A small servo motor drives a strain wave gear on the same axis in a robot's wrist. This part joins the two. Distances are from the motor's face.

- Motor shaft: 8 mm, 25 mm long, with a 3 mm key from 10 to 23 mm.
- Gear input: face at 14.5 mm, 19 mm bore, six M3 threads 4.5 mm deep on a 25.5 mm circle; outside 32 mm.
- A fixed wall ends at 6 mm.
- Peak torque 0.95 N m, up to 5,000 rpm, in grease.
- The gear is screwed to this part first; both then slide onto the shaft.
- Yearly need: 300.

Between wall and gear there are 8.5 mm for a flange and its screw heads. A 4 mm flange and 3 mm heads leave 1.5 mm free.

The flange is 32 mm wide, like the gear's input. Its six 3.4 mm holes leave about 1.6 mm of metal outside and as much toward the spigot. The spigot, 18.96 mm wide and 10 mm long, centres the hub in the gear's bore, which matters at 5,000 rpm.

The 8 mm bore runs through all 14 mm, with a chamfer at the mouth to find the shaft. A broached keyway takes the torque: 0.95 N m at 4 mm radius is 240 N, under 20 MPa on the key's side. There is no set screw, since the gear holds the hub endways. C45 is turned, drilled and blackened; in grease it needs no more.

The model, in build123d:

```python
"""Twist hub. z = 0 is the gear's input face, 14.5 mm from the motor's face; z runs away from the motor."""

import math
from collections import namedtuple
from build123d import *

LEAD = 0.6  # lead-in of seats and spigots
PLAY = 0.04  # off a spigot's diameter
Servo = namedtuple("Servo", "watts frame flange_t pilot pilot_h pcd bolts thread shaft shaft_l key stator brake encoder encoder_d grams top_rpm")
SERVO_100 = Servo(100, 40, 6, 30, 2.5, 46, 2, 4, 8, 25, 3, 48, 22, 18, 38, 650, 6000)
Reducer = namedtuple("Reducer", "name ratio od flange_t pcd bolts thread body depth body_top out_d out_z out_thread bore grams")
WAVE_25 = Reducer("strain wave reducer, hollow unit 25, 39 N m", 50, 115, 9, 102, 12, 4, 90, 27.5, 18, 76, 21, 4, 29, 2050)
WAVE_17 = Reducer("strain wave reducer, hollow unit 17, 16 N m", 50, 84, 7, 74, 12, 3, 64, 28.5, 17, 54, 20, 3, 19, 1000)
WAVE_17_OPEN = WAVE_17._replace(name="strain wave reducer, unit 17, output lip seal, O-ring groove on its spigot, input side open to the grease room, 16 N m")  # the motor's own shaft seal closes that room
WaveEnds = namedtuple("WaveEnds", "shaft input_d input_pcd input_z out_pcd out_bolts")
WAVE_ENDS = {WAVE_25: WaveEnds(35, 42, 35.5, -33.5, 57, 12), **dict.fromkeys((WAVE_17, WAVE_17_OPEN), WaveEnds(24, 32, 25.5, -35.5, 40, 12))}
CORD, WRIST_CORD = 2.5, 1.5
GROOVES = {CORD: (3.2, 1.9), WRIST_CORD: (2, 1.15)}  # width and depth for O-rings on a face, squeezed 24%
X, Y, Z = Vector(1, 0, 0), Vector(0, 1, 0), Vector(0, 0, 1)
DOWN = (Align.CENTER, Align.CENTER, Align.MAX)
CLEAR = {3: 3.4, 4: 4.5, 5: 5.5, 6: 6.6, 8: 9, 10: 11, 12: 13.5}
KEY_DEPTH = {3: 1.4, 5: 2.3, 6: 2.8}  # DIN 6885, in the hub


def facing(at, normal, turn=0):
    """A place whose z looks along the normal and whose x is the piece's x (its y, if the normal is x)."""
    normal = Vector(normal)
    across = Y if abs(normal.Y) < 0.5 and abs(normal.X) > 0.01 else X
    return Location(Plane(Vector(at), across, normal)) * Rot(0, 0, turn)


def ring(pcd, count, start=0):
    return [(pcd / 2 * math.cos(a), pcd / 2 * math.sin(a)) for a in (math.radians(start + 360 * k / count) for k in range(count))]


def block(x, y, z, mode=Mode.ADD):
    """A box between limits."""
    with Locations((min(x), min(y), min(z))):
        Box(abs(x[1] - x[0]), abs(y[1] - y[0]), abs(z[1] - z[0]), align=Align.MIN, mode=mode)


def turned(profile, place=Location()):
    """A solid of revolution about the place's z from (radius, z) corners."""
    with BuildPart() as solid:
        with BuildSketch(Plane.XZ):
            Polygon(*profile, align=None)
        revolve(axis=Axis.Z)
    return solid.part.moved(place)


def band(bore, outside, z0, z1, place=Location()):
    return turned([(bore / 2, z0), (outside / 2, z0), (outside / 2, z1), (bore / 2, z1)], place)


Holes = namedtuple("Holes", "label place points d depth kind pitch")
Seat = namedtuple("Seat", "label place d depth fit lead")
Groove = namedtuple("Groove", "label place ring cord", defaults=[CORD])  # in a face, for an O-ring of that bore


def drilled(label, place, points, d, depth):
    return Holes(label, place, points, d, depth, "drill", 0)


def machine(features):
    """Cuts a table of holes, seats and grooves into the piece that is being built."""
    for f in features:
        if isinstance(f, Seat):
            mouth = [(f.d / 2, -f.lead), (f.d / 2 + f.lead, 0)] if f.lead else [(f.d / 2, 0)]
            add(turned([(0, 0), (0, -f.depth), (f.d / 2, -f.depth), *mouth], f.place), mode=Mode.SUBTRACT)
        elif isinstance(f, Groove):
            width, depth = GROOVES[f.cord]
            add(band(f.ring + f.cord - width, f.ring + f.cord + width, -depth, 0, f.place), mode=Mode.SUBTRACT)
        else:
            with Locations(*[f.place * Pos(*p) for p in f.points]):
                Cylinder(f.d / 2, f.depth, align=DOWN, mode=Mode.SUBTRACT)


def lathe_piece(profile, cuts=()):
    """A turned piece with its holes."""
    with BuildPart() as part:
        add(turned(profile))
        machine(cuts)
    return part.part


def keyway(motor, z0, z1):
    block((0, motor.shaft / 2 + KEY_DEPTH[motor.key]), (-motor.key / 2, motor.key / 2), (z0, z1), Mode.SUBTRACT)


HUB_PROFILE = [(SERVO_100.shaft / 2 + LEAD, -4), (16, -4), (16, 0), ((WAVE_17.bore - PLAY) / 2, 0), ((WAVE_17.bore - PLAY) / 2, 10 - LEAD), (WAVE_17.bore / 2 - LEAD, 10), (SERVO_100.shaft / 2, 10), (SERVO_100.shaft / 2, LEAD - 4)]
HUB_CUTS = [drilled("screw holes", facing((0, 0, -4), -Z), ring(WAVE_ENDS[WAVE_17].input_pcd, 6), CLEAR[3], 4)]

with BuildPart() as hub:
    add(lathe_piece(HUB_PROFILE, HUB_CUTS))
    keyway(SERVO_100, -4, 10)

result = hub.part
```
